Each rotor of the drone has two folding blades, and this part carries them on the motor. Datum: the motor's top face, on the axis.

The motor offers a 48 mm pad with four M5 threads on a 36 mm circle, at 45 degrees to the blades' line, and a round head, 23.96 mm across and 3 mm high, for centring. The blades pivot 48 mm either side of the axis. Their roots are 40 mm round and, with washers and pressed spring, form a stack 20.1 mm high. An M8 bolt from above goes through each pivot's steel bush and must find its thread in your part. A separate top plate lies over the stacks; the M5 screws clamp it and your part to the motor.

At 2,700 rpm each blade (230 g, centre about 0.3 m out) pulls with 5.5 kN. Peak torque 35 N m, thrust 500 N. Blades must swing freely past the middle. 400 a year, outdoors, light.

The blades pull in opposite directions, so I want a single piece of metal from one pivot to the other. The base is a 10 mm bar that narrows from 48 mm at the middle to round ends of 17 mm radius. Beside the M8 thread it has (34 - 8) x 10 = 260 mm², so 5.5 kN gives 21 MPa of plain tension, before any bending. Milled 7075-T6 also gives the M8 a strong thread in the 10 mm base.

A central post, 47 mm across, rises 20.1 mm. That is the height of the blade stack, so the top plate comes to rest on metal and the spring is pressed by a fixed amount, however hard the screws are tightened. The post clears the blade roots by 4.5 mm.

Underneath, a 24 mm recess, 3.5 mm deep, centres the hub on the motor's head without touching its top. A 20 mm bore through the middle saves weight and leaves 5 mm to the screw holes.

The part in build123d (millimetres):

```python
"""Hub."""

import math
from build123d import *

CLEAR = {3: 3.4, 4: 4.5, 5: 5.5, 6: 6.6, 8: 9}
LEAD_IN = 0.5
SHAFT_HEAD = (24, 3)
HUB_T = 10
HUB_R = 24
HUB_END_R = 17
HUB_CIRCLE = 36
BLADE_PIVOT = 48
BLADE_ROOT_T = 17
BLADE_WASHER = (30, 1)
DISC_SPRING, DISC_SPRING_SQUEEZE = (25, 12.2, 0.7, 1.6), 0.5  # DIN 2093 C: outside, bore, thickness, free height; 530 N as squeezed
HUB_HOLLOW = 20
HUB_GAP = BLADE_ROOT_T + 2 * BLADE_WASHER[1] + DISC_SPRING[3] - DISC_SPRING_SQUEEZE
HIGH = (Align.CENTER, Align.CENTER, Align.MAX)
UP = (0, 0, 1)


def turned(point, degrees):
    c, s = math.cos(math.radians(degrees)), math.sin(math.radians(degrees))
    return point[0] * c - point[1] * s, point[0] * s + point[1] * c


def circle_of(radius, count, start=0):
    return [turned((radius, 0), start + 360 * k / count) for k in range(count)]


def at_height(points, z):
    return [(x, y, z) for x, y in points]


def seat(point, way):
    """Where a fastener bears on the work, its shank pointing along way."""
    return Plane(point, z_dir=-Vector(way)).location


def seats(points, way):
    return [seat(point, way) for point in points]


def whole(quarter):
    """A closed outline from its quarter, which runs from the y axis to the x axis."""
    half = quarter + [(x, -y, *rest) for x, y, *rest in reversed(quarter)]
    return half + [(-x, -y, *rest) for x, y, *rest in half]


def outline(corners):
    """A sketch through corners (x, y) or (x, y, radius)."""
    with BuildSketch() as sketch:
        area = sum(a[0] * b[1] - a[1] * b[0] for a, b in zip(corners, corners[1:] + corners[:1]))
        Polygon(*[corner[:2] for corner in corners[::1 if area > 0 else -1]], align=None)
        for x, y, radius in (corner for corner in corners if len(corner) > 2):
            fillet(sketch.vertices().sort_by_distance((x, y, 0))[0], radius)
    return sketch.sketch


def discs(points, diameter, mode=Mode.SUBTRACT):
    with Locations(*points):
        Circle(diameter / 2, mode=mode)


def posts(points, way, diameter, length, mode=Mode.ADD):
    with Locations(*seats(points, way)):
        Cylinder(diameter / 2, length, align=HIGH, mode=mode)


def holes(points, way, diameter, depth):
    posts(points, way, diameter, depth, Mode.SUBTRACT)


def lead_in(points, way, diameter):
    with Locations(*seats(points, way)):
        Cone(diameter / 2, diameter / 2 + LEAD_IN, LEAD_IN, align=HIGH, mode=Mode.SUBTRACT)


HUB_SCREWS = circle_of(HUB_CIRCLE / 2, 4, 45)
BLADE_BOLTS = [(0, BLADE_PIVOT), (0, -BLADE_PIVOT)]


def hub_plan():
    lean = math.degrees(math.asin((HUB_R - HUB_END_R) / BLADE_PIVOT))
    waist, tip = turned((HUB_R, 0), lean), turned((HUB_END_R, 0), lean)
    with BuildSketch() as plan:
        add(outline(whole([(tip[0], BLADE_PIVOT + tip[1]), waist])))
        Circle(HUB_R)
        discs(BLADE_BOLTS, 2 * HUB_END_R, Mode.ADD)
    return plan.sketch


with BuildPart() as hub:
    extrude(hub_plan(), HUB_T)
    posts([(0, 0, HUB_T)], UP, 2 * HUB_R - 1, HUB_GAP)
    holes([(0, 0, 0)], UP, SHAFT_HEAD[0], SHAFT_HEAD[1] + 0.5)  # centres on the shaft's head
    lead_in([(0, 0, 0)], UP, SHAFT_HEAD[0])
    holes([(0, 0, 0)], UP, HUB_HOLLOW, HUB_T + HUB_GAP)
    holes(at_height(HUB_SCREWS, 0), UP, CLEAR[5], HUB_T + HUB_GAP)
    holes(at_height(BLADE_BOLTS, 0), UP, 8, HUB_T)

result = hub.part
```
